Design the piece that clamps the outer rings of a screw's fixed bearing pair in their housing.

- Datum: the screw axis and the housing's face.
- Bearings: 19 outside; the outer ring's bore is 15.8 at its face, which lies 1 mm below the housing's face. A pair may be 0.25 mm under width.
- Housing threads: four M3 on 20.5 (across) x 13 mm (upright), centred on the axis.
- A 12 mm collar turns in the middle and passes right through. Grease should stay in.
- A rubber stop sits on the outer face, held by two 4.4 mm pegs, 2.8 long, 12.3 mm either side of the axis.
- Loads: 1,130 N of screw thrust away from the housing; about 4 kN toward it in an overrun.
- Room: between rail walls 42 mm apart, with the floor 14.5 mm below the axis.
- 1,000 a year.

The retainer has to press on the rings, never on the housing. Its spigot is 1.4 mm long where the rings lie 1 mm deep, so the flange stands 0.4 mm off. Even with a pair 0.25 mm under width, 0.15 mm of that gap remains.

The spigot is 18.9 mm outside, to enter the 19 mm seat, and 16.5 inside, so it touches only the outer ring. The central hole is 12.6 mm: a 0.3 mm gap round the collar holds the grease without rubbing.

The flange is 32 x 19.5 x 3 mm, which fits between the rail walls. Thrust puts 1,130 / (4 × 5.03) = 56 MPa in the screws. Steel keeps this thin flange stiff. It is 42CrMo4, milled from flat bar with spigot and flange in one set-up, then blackened. Two 4 mm holes grip the stop's pegs by 0.4 mm.

The part in FreeCAD (millimetres):

```python
"""Bearing retainer, about the screw's axis. z = 0 is the flange's inner face, 0.4 off the housing's face; the spigot below it clamps the outer rings."""

import FreeCAD as App
import Part
from FreeCAD import Vector

LEAD_IN = 0.3  # chamfer on the spigot's end and the peg holes
CLEARANCE = {2: 2.2, 3: 3.4, 5: 5.5}
BEARING_OD = 19
SHOULDER_D = 16.5
SPIGOT_IN = 1
SPIGOT_PLAY = 0.1
RETAINER_GAP = 0.4  # the spigot reaches the outer rings first, even on a pair 0.25 under width; its screws take 0.4 N m
SPIGOT_L = SPIGOT_IN + RETAINER_GAP
GAP_SEAL_D = 12.6  # runs 0.3 clear of the collar, which keeps the grease in
RETAINER_W, RETAINER_H, RETAINER_T, RETAINER_R = 32, 19.5, 3, 2
RETAINER_SCREWS = (20.5, 13)
PEG_D = 4
PAD_PEG_Y = 12.3


def seat_hole(d, deep, top):
    shank = Part.makeCylinder(d / 2, deep - LEAD_IN, top - Vector(0, 0, deep))
    mouth = Part.makeCone(d / 2, d / 2 + LEAD_IN, LEAD_IN, top - Vector(0, 0, LEAD_IN))
    return shank.fuse(mouth)


RETAINER_HOLES = [(a * RETAINER_SCREWS[0] / 2, b * RETAINER_SCREWS[1] / 2) for a in (-1, 1) for b in (-1, 1)]

flange = Part.makeBox(RETAINER_W, RETAINER_H, RETAINER_T, Vector(-RETAINER_W / 2, -RETAINER_H / 2, 0))
flange = flange.makeFillet(RETAINER_R, [e for e in flange.Edges if e.BoundBox.ZLength > RETAINER_T / 2])

spigot = Part.makeCylinder((BEARING_OD - SPIGOT_PLAY) / 2, SPIGOT_L, Vector(0, 0, -SPIGOT_L))
spigot = spigot.makeChamfer(LEAD_IN, [e for e in spigot.Edges if abs(e.CenterOfMass.z + SPIGOT_L) < 1e-4])

retainer = flange.fuse(spigot).removeSplitter()
retainer = retainer.cut(Part.makeCylinder(SHOULDER_D / 2, SPIGOT_L, Vector(0, 0, -SPIGOT_L)))
retainer = retainer.cut(Part.makeCylinder(GAP_SEAL_D / 2, SPIGOT_L + RETAINER_T + 2, Vector(0, 0, -SPIGOT_L - 1)))
for x, y in RETAINER_HOLES:
    retainer = retainer.cut(Part.makeCylinder(CLEARANCE[3] / 2, RETAINER_T + 2, Vector(x, y, -1)))
for x in (-PAD_PEG_Y, PAD_PEG_Y):
    retainer = retainer.cut(seat_hole(PEG_D, RETAINER_T, Vector(x, 0, RETAINER_T)))

result = retainer.removeSplitter()
Part.show(result)
```
